Forearm of a 3 kg robot, 600 a year. Datum: wrist axis; x runs back to the elbow, y along the wrist axis.

- Elbow end, x = 245: gear ring 80 mm across, let in 8 mm, eight M3 on 74 mm; cable tube 18 mm on the axis; 5 mm stop pin at radius 49, reaching in 4 mm, for ±160 degrees.
- Wrist: 64.5 mm wide, 47 mm radius, front 92 mm high to 63 mm, swings ±120 degrees. A cap on top, 31 to 57 mm ahead of the axis, is 40 mm wide and reaches 52 mm above it; with the nose up, it lands on the fork's root at 122 degrees.
- Wrist gear: ring 70 mm, seat at y = -38, eight M3 on 64 mm.
- Far bearing holder: 63 mm spigot, four M3 on 71 mm, at y = 45.
- Motor plate at y = -45: four M4, 40 × 56 mm, centred at x = 110.
- Also carries two side covers, air valve and hose stay on top, hand socket below, cable clips inside.
- Zeroing pin: 5 mm, along y, through a lug at x = 208.3, 72.8 mm below the wrist axis; it lines up with a hole in the upper arm.
- Load: 90 N, 185 mm beyond the wrist axis; 30 N m twist.
- IP65; light.

At the elbow end the load bends the forearm by 90 × (0.245 + 0.185) = 39 N m, and the twist reaches 30 N m. A closed box suits both, and it also houses motor and harness. I cast it in A356 in sand, where cores form the hollow and the fork. Walls are 5 mm above and below, and 7 mm at the sides.

The fork's bosses are faced to 66 mm, so the 64.5 mm wrist goes in with 0.75 mm on each side. It then moves sideways into the gear's seat. The fork's root slopes away above and below to let the nose swing.

One side has a 120 × 76 mm window for the harness. The motor's side has only a 56 × 44 mm opening.

The stop pin runs in a curved groove 6 mm wide and 4.5 mm deep, cut in the elbow face. Bosses behind the valve and cover screws keep their threads blind, so coolant cannot follow them in. Seats, bores, joint faces and holes are machined.

The part in build123d (millimetres):

```python
"""Forearm."""

import math
from collections import namedtuple
from functools import cache
from itertools import count
from build123d import *

ARM_LENGTH = 245
ELBOW_OFFSET = 135
FOREARM_LENGTH = 270
LIMITS = {"J1": (-170, 170), "J2": (-90, 135), "J3": (-20, 171), "J4": (-160, 160), "J5": (-120, 120), "J6": (-360, 360)}
PITCH = {3: 0.5, 4: 0.7, 5: 0.8, 6: 1, 8: 1.25, 10: 1, 12: 1}  # M10 and M12 are fine threads
DRAFT = math.tan(math.radians(1.2))
STOCK, CORE_FILLET = 2, 2.5  # on cast faces that are machined; in cored corners
LEAD = 0.5  # lead-in chamfer
ZERO_PIN, ZERO_MARK, ZERO_AT = 5, 2.5, {"J1": 0, "J2": -60, "J3": 170}  # a pin through reamed holes locks these axes, and J4 at 0 with J3; J5 and J6 have paired marks
RING_GROOVE = (2, 1.15)
STOP_BEYOND = 1
J4_STOP_R = 49
J4_STOP_GROOVE = (6, 4.5)
J5_STOP = 122  # the wrist casting lies against the root of the fork
ELBOW_FRONT = -24
ELBOW_HALF = 52
COLLAR_HALF, COLLAR_BEVEL = 57, (12, 17)
FOREARM_ROOT = FOREARM_LENGTH + ELBOW_FRONT - 1
FOREARM_SIDE = [(-52, -49, 40), (222, -56, 8), (222, 56, 8), (-52, 49, 40)]
FOREARM_HALF, FOREARM_WALL, FORK_HALF, FORK_ROOT, COLLAR_FRONT = 45, 5, 34, 57, 223
FORK_BOSS, FORK_BOSS_HALF = 74, 33  # a boss inside each cheek, faced to size from its bore
WRIST_R = 47
WRIST_COLLAR = (54, -33.5)
CAP_TOP, CAP_HALF = 52, 20
Gear = namedtuple("Gear", "name ratio cup ring_d ring_long ring_circle ring_count hub_d long hub_circle hub_angles screw grams")
TRIPLES = [90 * k + a for k in range(4) for a in (-22.5, 0, 22.5)]
PAIRS = [middle + a for middle in (45, 90, 135, 180, 225, 315) for a in (-11.25, 11.25)]  # the twelve of sixteen places that a driver reaches
GEARS = {
    "J1": Gear("strain wave reducer size 25 80:1, hollow shaft, crossed roller bearing", 80, 63.5, 110, 26, 102, 12, 85, 45, 77, PAIRS, 4, 2100),
    "J2": Gear("strain wave reducer size 25 120:1, Oldham hub, crossed roller bearing", 120, 63.5, 110, 24, 102, 12, 85, 34, 77, TRIPLES, 4, 1310),
    "J3": Gear("strain wave reducer size 20 100:1, Oldham hub, crossed roller bearing", 100, 51, 90, 20, 84, 12, 70, 29, 62, TRIPLES, 3, 810),
    "J4": Gear("strain wave reducer size 17 50:1, hollow shaft, crossed roller bearing", 50, 43, 80, 22, 74, 8, 60, 38, 54, range(0, 360, 30), 3, 1000),
    "J5": Gear("strain wave reducer size 14 80:1, flat, crossed roller bearing", 80, 35.5, 70, 11, 64, 8, 49, 19, 41, range(0, 360, 45), 3, 330),
}
J4_RING = -33
J4_TUBE = (18, 16.5)
J4_WALL = 222
J5_RING = -49
J5_CENTRES = 110
RETAINER_PILOT = 63
VALVE_PAD = (126, 206)
VALVE_SEAT = 58
VALVE_STUBS = [(150, 11), (150, 27)]
VALVE_SOCKET = (184, 19)
VALVE_PORTS, VALVE_RING = VALVE_STUBS + [VALVE_SOCKET], (10, 1.5)
VALVE_RING_SEAT = VALVE_RING[0] + 2 * RING_GROOVE[0]
HAND_SOCKET, HAND_SEAT = (142, 20), -56
CLIP_SPOT = 16
FOREARM_CLIP = (170, -15)
FOREARM_CLIP_SEAT = 5
CHEEK_CLIPS = [(65, 9), (65, -9)]
BRACKET_WIDE = 20
FOREARM_EARTH = (FOREARM_CLIP[0], -28)
EARTH_SPOT = 12
STAY_HOLES = [(106, 32), (106, 18)]
HAND_CLIP = (106, -28)


def polar(r, angle, about=(0, 0)):
    return about[0] + r * math.cos(math.radians(angle)), about[1] + r * math.sin(math.radians(angle))


def bolt_circle(d, count, start=0, about=(0, 0)):
    return [polar(d / 2, start + 360 * k / count, about) for k in range(count)]


def corners(a, b, about=(0, 0)):
    return [(about[0] + i * a, about[1] + j * b) for i, j in ((-1, -1), (1, -1), (1, 1), (-1, 1))]


def oblong(u0, u1, v0, v1, r=0):
    return [(u0, v0, r), (u1, v0, r), (u1, v1, r), (u0, v1, r)]


def chain(bends):
    """A face bounded by arcs (start, middle, end) and single points, joined by straight lines."""
    edges = []
    for here, after in zip(bends, bends[1:] + bends[:1]):
        if len(here) == 3:
            edges.append(Edge.make_three_point_arc(*here))
        if (after[0] - here[-1]).length > 1e-5:
            edges.append(Edge.make_line(here[-1], after[0]))
    return Face(Wire(edges))


def outline(points, grow=0):
    """A polygon through (u, v) or (u, v, corner radius), with all sides moved outward by grow."""
    spots = [Vector(p[0], p[1]) for p in points]
    sense = math.copysign(1, sum(a.cross(b).Z for a, b in zip(spots, spots[1:] + spots[:1])))
    bends = []
    for k, p in enumerate(spots):
        a, b = (p - spots[k - 1]).normalized(), (spots[(k + 1) % len(spots)] - p).normalized()
        turn = math.atan2(a.cross(b).Z, a.dot(b))
        p = p + Vector(a.Y + b.Y, -a.X - b.X) * (sense * grow / (1 + a.dot(b)))
        if len(points[k]) < 3 or not points[k][2]:
            bends.append([p])
            continue
        r = max(points[k][2] + grow * math.copysign(1, turn * sense), 0.5)
        run = r * math.tan(abs(turn) / 2)
        bends.append([p - a * run, p + (b - a).normalized() * (math.hypot(r, run) - r), p + b * run])
    return chain(bends)


def wrap(a, ra, b, rb):
    """Two circles and their outer tangents."""
    way = math.degrees(math.atan2(b[1] - a[1], b[0] - a[0]))
    half = math.degrees(math.acos((ra - rb) / math.dist(a, b)))
    return chain([[Vector(polar(ra, way + t, a)) for t in (half, 180, -half)], [Vector(polar(rb, way + t, b)) for t in (-half, 0, half)]])


def disc(r, at=(0, 0)):
    return Face(Wire.make_circle(r, Plane((*at, 0))))


def kidney(r0, r1, start, end, about=(0, 0)):
    """A curved slot with round ends."""
    mid, half = (r0 + r1) / 2, (r1 - r0) / 2
    arc = lambda r, *angles, at=about: [Vector(polar(r, t, at)) for t in angles]
    return chain([arc(r1, start, (start + end) / 2, end), arc(half, end, end + 90, end + 180, at=polar(mid, end, about)),
                  arc(r0, end, (start + end) / 2, start), arc(half, start + 180, start + 270, start, at=polar(mid, start, about))])


def across(axis, level):
    """The sketch plane across an axis: (y, z) across x, (x, z) across y, (x, y) across z; or one parallel to a given plane."""
    if isinstance(axis, Plane):
        return axis.offset(level)
    return {"x": Plane.YZ.offset(level), "y": Plane.XZ.offset(-level), "z": Plane.XY.offset(level)}[axis]


def pad(face, axis, start, end, mode=Mode.ADD):
    """Extrudes a face along an axis from one level to another."""
    way = across(axis, end).origin - across(axis, start).origin
    extrude(across(axis, start) * face, amount=way.length, dir=way.normalized(), mode=mode)


def pocket(face, axis, start, end):
    pad(face, axis, start, end, Mode.SUBTRACT)


def blend(axis, sections, mode=Mode.ADD):
    """Lofts straight from each (level, face) to the next."""
    loft([across(axis, level) * face for level, face in sections], ruled=True, mode=mode)


def turned(profile, axis="z", about=(0, 0), mode=Mode.ADD):
    """Revolves (radius, level) or (radius, level, corner radius) about an axis."""
    base = across(axis, 0)
    origin, way = base.from_local_coords(about), across(axis, 1).origin - base.origin
    revolve(Plane(origin, base.x_dir, base.x_dir.cross(way)) * outline(profile), Axis(origin, way), mode=mode)


def bored(axis, mouth, steps, about=(0, 0)):
    """Cuts a stepped bore inward from the level mouth: (diameter, level of its floor), each step with a lead-in."""
    way = math.copysign(1, steps[0][1] - mouth)
    profile = [(0, mouth)]
    for d, floor in steps:
        profile += [(d / 2 + LEAD, mouth), (d / 2, mouth + way * LEAD), (d / 2, floor)]
        mouth = floor
    turned(profile + [(0, mouth)], axis, about, Mode.SUBTRACT)


def on(face, level, points):
    """Places on a face ("+x", "-y", ... or a plane), each with its z pointing out of the face."""
    plane = across(face if isinstance(face, Plane) else face[1], level)
    out = plane.z_dir if isinstance(face, Plane) else Vector(*(float(face[0] + "1") * (face[1] == c) for c in "xyz"))
    return [Plane(plane.from_local_coords(tuple(p[:2])), plane.x_dir, out).location for p in points]


def sink(places, profile):
    cutter = Solid.revolve(Plane.XZ * outline(profile), 360, Axis.Z)
    with Locations(*places):
        add(cutter, mode=Mode.SUBTRACT)


def drilled(places, d, depth, blind=False):
    sink(places, [(0, 0), (d / 2, 0), (d / 2, -depth), (0, -depth - blind * d / 2 * math.tan(math.radians(20)))])


def tapped(places, size, depth):
    """Blind threads, drilled two pitches deeper."""
    core, floor = (size - PITCH[size]) / 2, depth + 2 * PITCH[size]
    sink(places, [(0, 0), (size / 2, 0), (size / 2, -depth), (core, -depth), (core, -floor), (0, -floor - core * math.tan(math.radians(20)))])


def trim(axis, level, side):
    """Faces the part off: takes away all that lies on that side (1 or -1) of a level."""
    pocket(outline(oblong(-500, 500, -500, 500)), axis, level, level + 60 * side)


def ring_holes(joint, about=(0, 0)):
    gear = GEARS[joint]
    return bolt_circle(gear.ring_circle, gear.ring_count, 180 / gear.ring_count, about)


J3_AT = (ARM_LENGTH, 0)
J5_MOTOR_AT = (J5_CENTRES, 0)
ARM_J3_PIN = (195, 72)
J4_PIN = tuple((Vector(ARM_J3_PIN) - Vector(J3_AT)).rotate(Axis.Z, 180 - ZERO_AT["J3"]) + Vector(FOREARM_LENGTH, -ELBOW_OFFSET))[:2]
COLLAR_MARK = (FOREARM_ROOT - 10, 0)
FOREARM_COVER_HOLES = [(-46, 0), (96, -45.5), (96, 45.5), (205, -49), (205, 49)]
FORK_HOLE, FORK_HOLE_FLOOR = (84, 16), -43
CHEEK_MARK = (0, FORK_HALF + 3)
FOREARM_WINDOW = oblong(87, 207, -38, 38, 9)
J5_PLATE_HOLES, (J5_NIPPLE, J5_DRAIN) = corners(20, 28, J5_MOTOR_AT), bolt_circle(35, 2, 90)
RETAINER_HOLES = bolt_circle(71, 4, 45)
VALVE_HOLES = [(135, 9), (169, 29)]


def collar():
    """The eight-sided section at J4."""
    (wide, high), half = COLLAR_BEVEL, ELBOW_HALF
    right = [(half - wide, -COLLAR_HALF, 6), (half, high - COLLAR_HALF, 6), (half + 2.5, 0, 200), (half, COLLAR_HALF - high, 6), (half - wide, COLLAR_HALF, 6)]
    return outline([(0, -COLLAR_HALF - 1), *right, (0, COLLAR_HALF + 1), *[(-y, z, r) for y, z, r in right[::-1]]])


def fork_gap(grow=0):
    """The room in which the wrist swings."""
    return outline([(-70, -70), (FORK_ROOT + 41, -70), (FORK_ROOT, 0, 12), (FORK_ROOT + 41, 70), (-70, 70)], grow)


def cap_relief(grow=0):
    """The recess in the fork's root on which the wrist's cap lands."""
    return Rot(0, 0, -J5_STOP) * outline(oblong(-60, -29, 35, CAP_TOP, 3), grow)


def fork_room():
    """The fork as cored, with stock on its bosses."""
    with BuildPart() as room:
        pad(fork_gap(), "y", -FORK_HALF, FORK_HALF)
        pad(cap_relief(), "y", -CAP_HALF - 3, CAP_HALF + 3)
        for side in (-1, 1):
            cheek, top = side * FORK_HALF, side * (FORK_BOSS_HALF - STOCK)
            turned([(0, cheek), (FORK_BOSS / 2 + 1, cheek), (FORK_BOSS / 2 - STOCK, top), (0, top)], "y", mode=Mode.SUBTRACT)
    return room.part


@cache
def forearm_body():
    with BuildPart() as body:
        side, half = [(x + 12 * (x > 0), z, r) for x, z, r in FOREARM_SIDE], FOREARM_HALF + STOCK
        blend("y", [(-half, outline(side)), (0, outline(side, 1)), (half, outline(side))])
        trim("x", COLLAR_FRONT + 2, 1)
        pad(collar(), "x", COLLAR_FRONT - 1, FOREARM_ROOT + 2 * STOCK)
        pocket(outline([(FOREARM_ROOT + STOCK, -60), (270, -60), (270, 60), (FOREARM_ROOT + STOCK, 60), (FOREARM_ROOT + STOCK + 60 * DRAFT, 0)]), "z", -70, 70)
        for (x0, x1), level in (((HAND_CLIP[0] - BRACKET_WIDE / 2, VALVE_PAD[1]), VALVE_SEAT + STOCK), ((HAND_SOCKET[0] - 12, HAND_SOCKET[0] + 12), HAND_SEAT - STOCK)):
            seat = oblong(x0, x1, *sorted((level, 0.6 * level)))
            blend("y", [(-8, outline(seat, -8)), (0, outline(seat, 0.4)), (37, outline(seat, -0.4)), (44, outline(seat, -8))])
        lug = lambda grow: wrap((J4_PIN[0], -48), 13 + grow, J4_PIN, 7 + grow)
        blend("y", [(-10, lug(0)), (0, lug(0.3)), (10, lug(0))])
        turned([(0, -54), (30, -54), (12, -59, 10), (8.5, -69), (0, -69)], "z", (J4_PIN[0], 0))  # the lug's root flares into the underside
    return body.part


@cache
def forearm_room():
    with BuildPart() as room:
        half = FOREARM_HALF - 7
        pad(outline(FOREARM_SIDE, -FOREARM_WALL), "y", -half, half)
        pocket(fork_gap(FOREARM_WALL), "y", -60, 60)
        fillet(room.edges().filter_by(Plane.XZ), CORE_FILLET)
        pocket(cap_relief(FOREARM_WALL), "y", -CAP_HALF - 8, CAP_HALF + 8)
        for at in FOREARM_COVER_HOLES[1:]:
            pocket(disc(5.5, at), "y", -half, half)
        for at in VALVE_HOLES + STAY_HOLES:  # bosses keep the threads blind
            pocket(disc(5, at), "z", VALVE_SEAT - 13, VALVE_SEAT)
        pocket(wrap(FOREARM_CLIP, 5.5, (FOREARM_CLIP[0], -60), 4), "y", -half, FOREARM_CLIP_SEAT + STOCK)
        pad(outline(FOREARM_WINDOW), "y", half - 1, FOREARM_HALF + 8)
        pad(outline(oblong(J5_CENTRES - 23, J5_CENTRES + 33, -22, 22, 3)), "y", -FOREARM_HALF - 8, 1 - half)
        turned([(0, 210), (30, 210), (22, J4_WALL), (0, J4_WALL)], "x")
    return room.part


J4_RING_SEAT = FOREARM_LENGTH + J4_RING
J5_STEPS = [(GEARS["J5"].ring_d, J5_RING + GEARS["J5"].ring_long), (WRIST_COLLAR[0] + 2, STOCK + 1 - FORK_BOSS_HALF)]


def j4_stop_arc():
    swing = LIMITS["J4"][1] + STOP_BEYOND / 2
    return 90 - swing, 90 + swing


with BuildPart() as part:
    add(forearm_body())
    add(forearm_room(), mode=Mode.SUBTRACT)
    add(fork_room(), mode=Mode.SUBTRACT)
    pocket(disc(FORK_BOSS / 2 + STOCK), "y", -FORK_BOSS_HALF, FORK_BOSS_HALF)
    trim("x", FOREARM_ROOT, 1)
    for face, side in (("-y", -1), ("+y", 1)):
        pocket(outline(oblong(-70, COLLAR_FRONT, -70, 70)), "y", side * FOREARM_HALF, side * 60)
        tapped(on(face, side * FOREARM_HALF, FOREARM_COVER_HOLES), 3, 7)
    pocket(outline(oblong(90, 212, -12, 50)), "z", VALVE_SEAT, 70)
    pocket(outline(oblong(120, 165, -12, 50)), "z", -70, HAND_SEAT)
    bored("x", FOREARM_ROOT, [(GEARS["J4"].ring_d, J4_RING_SEAT), (J4_TUBE[0], J4_WALL + 2)])
    drilled(on("+x", J4_RING_SEAT, [(0, 0)]), J4_TUBE[1], 20)
    tapped(on("+x", J4_RING_SEAT, ring_holes("J4")), 3, 9.5)
    wide, deep = J4_STOP_GROOVE
    pocket(kidney(J4_STOP_R - wide / 2, J4_STOP_R + wide / 2, *j4_stop_arc()), "x", FOREARM_ROOT - deep, FOREARM_ROOT)
    bored("y", -FOREARM_HALF, J5_STEPS)
    bored("y", FOREARM_HALF, [(RETAINER_PILOT, FORK_BOSS_HALF - STOCK - 1)])
    drilled(on("-y", J5_STEPS[0][1], ring_holes("J5")), 3, 6)
    drilled(on("-y", -FOREARM_HALF, J5_PLATE_HOLES), 4, 8)
    tapped(on("+y", FOREARM_HALF, RETAINER_HOLES), 3, 7)
    tapped(on("+y", FOREARM_HALF, CHEEK_CLIPS), 4, 8)
    drilled(on("+y", FOREARM_CLIP_SEAT + 4, [FOREARM_CLIP]), CLIP_SPOT, 4)
    drilled(on("+y", FOREARM_CLIP_SEAT + 4, [FOREARM_EARTH]), EARTH_SPOT, 4)
    tapped(on("+y", FOREARM_CLIP_SEAT, [FOREARM_CLIP, FOREARM_EARTH]), 4, 8.5)
    drilled(on("+z", VALVE_SEAT, VALVE_PORTS), VALVE_RING_SEAT, RING_GROOVE[1])
    drilled(on("+z", VALVE_SEAT, VALVE_PORTS), VALVE_RING[0] + 0.5, 12)
    tapped(on("+z", VALVE_SEAT, VALVE_HOLES), 3, 8)
    tapped(on("+z", VALVE_SEAT, STAY_HOLES), 4, 8)
    drilled(on("-z", HAND_SEAT, [HAND_SOCKET]), 12, 10)
    drilled(on("-z", HAND_SEAT, [FORK_HOLE]), 4, FORK_HOLE_FLOOR - HAND_SEAT)
    drilled(on("-y", -11, [J4_PIN]), ZERO_PIN, 22)
    drilled(on("-y", -ELBOW_HALF - 3, [COLLAR_MARK]), ZERO_MARK, 4, blind=True)
    drilled(on("+z", WRIST_R + 5, [CHEEK_MARK]), ZERO_MARK, 3, blind=True)

result = part.part
```
